In a drone's folding propeller, each of the two blades turns on a bolt that the hub holds at its lower end only. Design the piece that supports the upper ends. Datum: the shaft's axis, at the top of the hub's post.

- The post's top is 23 x 12 mm, long side toward the bolts, with M3 threads 7.5 mm either side of the axis.
- The bolts stand 24 mm either side of the axis. Their 8 mm shoulders end 4 mm above the post, under heads 12 mm across.
- A spring washer, 16 mm across, presses up around each bolt from below and needs full support.
- Each blade pulls outward with 2.4 kN at 6,300 rpm; about half reaches the upper end.
- It spins in rain and spray, and must not upset the balance.
- 1,800 a year.

The two pulls are equal and opposite, so the lightest answer is a flat strap that ties the bolts together. It is 4 mm thick, as the bolts' shoulders demand.

Its width is 18 mm with round ends, which carries the 16 mm spring washers fully. Beside a bolt 10 x 4 mm of metal remains: 1,200 / 40 = 30 MPa. The bolt presses on its eye with 1,200 / (8 x 4) = 38 MPa. Both are easy for 6061-T6, and anodising protects it from the spray.

I mill it from flat bar and ream the two eyes, since a loose fit would leave the load to the hub. Two 3.4 mm clearance holes take the screws into the post; they only hold the cap down. The shape is symmetrical about the shaft, so it is balanced as made. A recess, 7 mm across and 0.5 mm deep, lies in the middle of the top.

CAD program (CadQuery, mm):

```python
"""Propeller cap."""

import cadquery as cq

CLEAR = {3: 3.4, 4: 4.5}
BLADE_PIVOT_R = 24
BLADE_BOLT_D = 8
CAP_W, CAP_T, CAP_SCREW_X, CAP_RECESS_D, CAP_RECESS = 18, 4, 7.5, 7, 0.5

cap = (
    cq.Workplane("XY")
    .slot2D(2 * BLADE_PIVOT_R + CAP_W, CAP_W)
    .pushPoints([(-BLADE_PIVOT_R, 0), (BLADE_PIVOT_R, 0)])
    .circle(BLADE_BOLT_D / 2)
    .pushPoints([(-CAP_SCREW_X, 0), (CAP_SCREW_X, 0)])
    .circle(CLEAR[3] / 2)
    .extrude(CAP_T)
)
cap = (
    cap.cut(
        cq.Workplane("XY", origin=(0, 0, CAP_T))
        .circle(CAP_RECESS_D / 2)
        .extrude(-CAP_RECESS)
    )
)

result = cap
```
